- Collects paint-laden air beside a conveyor and leads it down into a duct.
- Datum: y = 0 is the conveyor beam's outer face, x = 0 the trough's middle, z = 0 the floor.
- Beam: M5 threads at z = 750, x = ±330 and ±1,000. Its top is at 799 mm.
- Duct: a port 430 × 240 mm centred at x = −730, y = 160. Its face is at z = 558, with a seal that squeezes to 2 mm. M5 threads lie ±232 along x and ±100 along y from the port's centre.
- Two filters, 1,098 × 315 × 50 mm, lie end to end on separate ledges at z = 790. At least 200 mm stays free below them.
- Separate plates close both ends.
- Air: about 3,250 m³/h. At the trough's height a robot pedestal begins at y = 400.
- Wet, water-based overspray, scraped off by hand. 12 a year.

Scrapers would soon break through a coating and let wet paint reach the steel, so the trough is 1.5 stainless 304 and needs no finish. It is one folded sheet, 2,200 long, with no seam along its floor.

The filters set the section. At 320 wide outside it is 317 inside, for filters of 315. The floor lies at 560, on the squeezed seal, and leaves about 228 under the filters. The outer wall rises to 850, which is 10 above them, and ends in a 20 lip that stiffens the long edge. The lip stays 60 short of the pedestal. The inner wall ends level with the beam's top.

Beam and duct fix the trough in two directions at once. The wall's holes are therefore long upward, so the trough settles on the seal before its screws are tightened. The holes round the port are long across the trough. The port is cut to the duct's 430 × 240.

CAD program (build123d, mm):

```python
"""Rear trough."""

import math
from build123d import *

X, Y, Z = Vector(1, 0, 0), Vector(0, 1, 0), Vector(0, 0, 1)
WIDE = {4: 5.5, 5: 6, 6: 7}  # for screws far apart
FIT_SLOT = 6
BELT_TOP = 805
BELT_T = 3
BED_T = 3
BEAM_TOP = BELT_TOP - BELT_T - BED_T
TROUGH_X, TROUGH_L, TROUGH_W, TROUGH_T, TROUGH_R, TROUGH_SCREW_Z = 1580, 2200, 320, 1.5, 4, 750
TROUGH_RIM = (690, 850)
TROUGH_FLOOR = (430, 560)  # front trough, rear trough; the rear one leaves an airway of about 228 under its filters
DUCT_X = 850
DUCT_PORT = (430, 240)
PORT_SCREW = (232, 100)


def spot(at, way=Z):
    """A place whose z points along way; its x is the piece's x, or y if way is x."""
    return Location(Plane(origin=at, x_dir=Y if abs(way.X) > 0.9 else X, z_dir=way))


def grid(place, xs, ys):
    return [place * Pos(x, y) for x in xs for y in ys]


def both(v):
    return -v, v


def slots(places, d, travel, depth):
    """Long holes, along each place's x."""
    with BuildSketch() as hole:
        SlotCenterToCenter(travel, d)
    for place in places:
        extrude(place * hole.sketch, amount=depth, dir=-Plane(place).z_dir, mode=Mode.SUBTRACT)


def path(points, radii):
    """Edges along the points, with each corner rounded."""
    edges, last = [], points[0]
    for a, p, b, r in zip(points, points[1:], points[2:], radii):
        if not r:
            edges, last = edges + [Edge.make_line(last, p)], p
            continue
        u, v = (a - p).normalized(), (b - p).normalized()
        half = math.acos(u.dot(v)) / 2
        start, end = p + u * (r / math.tan(half)), p + v * (r / math.tan(half))
        edges += [Edge.make_line(last, start), Edge.make_three_point_arc(start, p + (u + v).normalized() * (r / math.sin(half) - r), end)]
        last = end
    return edges + [Edge.make_line(last, points[-1])]


def strip(points, t, radii=None):
    """The section of a folded sheet: one face runs through the points, the metal lies to their left. Inside radii: as given, or else 1.25 t."""
    near = [Vector(*p) for p in points]
    left = [Z.cross(b - a).normalized() for a, b in zip(near, near[1:])]
    far = [near[0] + left[0] * t, *(p + (a + b) * (t / (1 + a.dot(b))) for p, a, b in zip(near[1:], left, left[1:])), near[-1] + left[-1] * t]
    turns, radii = [a.cross(b).Z > 0 for a, b in zip(left, left[1:])], radii or [1.25 * t] * len(points)
    return Face(Wire([*path(near, [r + t * k for r, k in zip(radii, turns)]), Edge.make_line(near[-1], far[-1]),
                      *path(far, [r + t * (not k) for r, k in zip(radii, turns)]), Edge.make_line(far[0], near[0])]))


def fold(plane, points, t, start, end, radii=None):
    """A folded strip, drawn on the plane and running from start to end along its normal."""
    extrude(plane.offset(start) * strip(points, t, radii), amount=end - start, dir=plane.z_dir)


TROUGH_SCREWS = [TROUGH_X + x for x in (-1000, -330, 330, 1000)]


def trough_holes():
    return [spot((x - TROUGH_X, TROUGH_T, TROUGH_SCREW_Z), Y) * Rot(0, 0, 90) for x in TROUGH_SCREWS]


PORT_SCREWS = [p * Rot(0, 0, 90) for p in grid(Location(), both(PORT_SCREW[0]), both(PORT_SCREW[1]))]
rim = TROUGH_RIM[1]
floor = TROUGH_FLOOR[1]
port_x = DUCT_X - TROUGH_X

with BuildPart() as part:
    fold(Plane.YZ, [(0, BEAM_TOP), (0, floor), (TROUGH_W, floor), (TROUGH_W, rim), (TROUGH_W + 20, rim)], TROUGH_T, -TROUGH_L / 2, TROUGH_L / 2, [TROUGH_R] * 3)
    slots(trough_holes() + [Pos(port_x, TROUGH_W / 2, floor + TROUGH_T) * p for p in PORT_SCREWS], WIDE[5], FIT_SLOT, TROUGH_T)
    with Locations((port_x, TROUGH_W / 2, floor)):
        Box(*DUCT_PORT, 4 * TROUGH_T, mode=Mode.SUBTRACT)

result = part.part
```
